- Front half of a long robot forearm, between the elbow housing and the wrist drive. Light: each kilogram here loads the shoulder.
- Distances run forward from the elbow's face.
- Elbow: bore 140, ten M8 threads on a 172 circle. Screw heads inside that bore come to 6.6 below the face. Plugs within 103 across reach 69 forward.
- Wrist reducer: seats at 610. Flange 144, pilot 106.84 across and 26 long, eight M5 screws on a 133 circle that enter 10 deep.
- Its motor hangs behind it, 100 across to 38 behind that seat and 84 beyond. One plug on it stands out to 53 from the axis, 60 to 78 behind the seat.
- Slack leads lie in a turn 110 across, between 140 and 320.
- Load at the elbow's face: 400 N m held, 800 in motion; 126 N m of twist.
- 40 a year, in a welding shop.

A drawn tube with welded flanges would need machining after welding anyway, and it couldn't widen where the plugs and the motor sit. A casting in A356 gives flange, taper and thick front end together. At this volume a sand pattern is enough.

The wall is 7. The outside falls from about 146 near the elbow to 128 at the waist, as the moment falls, and the bore stays at 114 or more over the leads. At the thick end 800 N m gives 800,000 / 101,000 = 8 MPa, so stiffness and casting set the wall.

The front swells to 144 for the M5 threads, which are two diameters deep. Its bore is machined to 107 for 44 mm, past the reducer's pilot and the motor's flange with its screw heads.

At the rear, the 139.84 spigot is only 5 long and clears the heads in the elbow. The 18 thick flange is faced on its back for washers, since screw heads would sink into aluminium.

The part in OpenSCAD (millimetres):

```openscad
// Forearm tube.

$fn = 96;
eps = 0.3;

STOCK = 3;  // machining stock on castings
SPOT = 2;  // the same under screw heads, where it is faced off
WIDE_SLIP = 0.16;

OUTPUT_CLEARANCE = 9;  // M8 clearance holes
SEAT_LAND = 44;  // the cores relieve a bore behind its land
SEAT_D = 107;  // pilot of the roll reducer
SEAT_LEAD = 1;

TUBE_L = 610;
TUBE_FLANGE_D = 192;
TUBE_FLANGE_T = 18;
TUBE_SPIGOT = 140;
SPIGOT_H = 5;
BACK_FACE_D = 154;  // inside of the face under the washers

TUBE_BOLTS = [172, 10];  // bolt circle, count
WRIST_BOLTS = [133, 8];
THREAD_D = 5;
THREAD_PITCH = 0.8;
THREAD_DEPTH = 12;

function xy(p) = [p[0], p[1]];
function unit(v) = v / norm(v);

// Points of an arc of radius r that rounds the corner p between a and b
function arc(a, p, b, r, steps = 8) =
    let (
        u = unit(a - p),
        v = unit(b - p),
        half = acos(u * v) / 2,
        c = p + unit(u + v) * r / sin(half),
        from = p + u * r / tan(half) - c,
        to = p + v * r / tan(half) - c,
        start = atan2(from[1], from[0]),
        sweep = atan2(cross(from, to), from * to)
    )
    [for (k = [0 : steps])
        let (t = start + sweep * k / steps)
        c + r * [cos(t), sin(t)]];

// An outline from corners [u, v] or [u, v, radius]
function rounded(points) =
    let (n = len(points))
    [for (i = [0 : n - 1])
        let (p = points[i])
        each len(p) == 3
            ? arc(xy(points[(i + n - 1) % n]), xy(p), xy(points[(i + 1) % n]), p[2])
            : [p]];

// Places on a bolt circle
module bolt_circle(pcd, count) {
    for (k = [0 : count - 1])
        rotate([0, 0, (180 + 360 * k) / count])
            translate([pcd / 2, 0, 0])
                children();
}

module forearm_tube_skin() {
    r = TUBE_FLANGE_D / 2;
    spigot = (TUBE_SPIGOT - WIDE_SLIP) / 2;
    end = TUBE_L + STOCK;
    polygon(rounded([
        [0, -SPIGOT_H], [spigot, -SPIGOT_H], [spigot, 0], [r, 0],
        [r, TUBE_FLANGE_T + SPOT], [75, TUBE_FLANGE_T + SPOT, 3],
        [73, 90], [64, end - 62, 40], [72, end - 30, 20],
        [72, TUBE_L], [0, TUBE_L]
    ]));
}

module forearm_tube_core() {
    end = TUBE_L + STOCK;
    polygon([
        [-eps, -SPIGOT_H - eps], [61, -SPIGOT_H - eps], [61, 15],
        [66, 50], [66, 90], [57, end - 64], [51, end - 33],
        [51, TUBE_L + eps], [-eps, TUBE_L + eps]
    ]);
}

// The pilot bore that takes the reducer's case
module housing_seat() {
    r = SEAT_D / 2;
    polygon([
        [-eps, TUBE_L - SEAT_LAND], [r, TUBE_L - SEAT_LAND],
        [r, TUBE_L - SEAT_LEAD], [r + SEAT_LEAD + eps, TUBE_L + eps],
        [-eps, TUBE_L + eps]
    ]);
}

// under the washers
module tube_back_face() {
    translate([BACK_FACE_D / 2, TUBE_FLANGE_T])
        square([(TUBE_FLANGE_D - BACK_FACE_D) / 2 + 1, SPOT + 0.5]);
}

module blind_tap() {
    r = THREAD_D / 2;
    core = (THREAD_D - THREAD_PITCH) / 2;
    end = -THREAD_DEPTH - 2 * THREAD_PITCH;
    rotate_extrude()
        polygon([
            [0, eps], [0, end - 0.6 * core], [core, end],
            [core, -THREAD_DEPTH], [r, -THREAD_DEPTH], [r, eps]
        ]);
}

difference() {
    rotate_extrude($fn = 180)
        difference() {
            forearm_tube_skin();
            forearm_tube_core();
            housing_seat();
            tube_back_face();
        }

    bolt_circle(TUBE_BOLTS[0], TUBE_BOLTS[1])
        translate([0, 0, -eps])
            cylinder(d = OUTPUT_CLEARANCE, h = TUBE_FLANGE_T + 2 * eps);

    translate([0, 0, TUBE_L])
        bolt_circle(WRIST_BOLTS[0], WRIST_BOLTS[1])
            blind_tap();
}
```
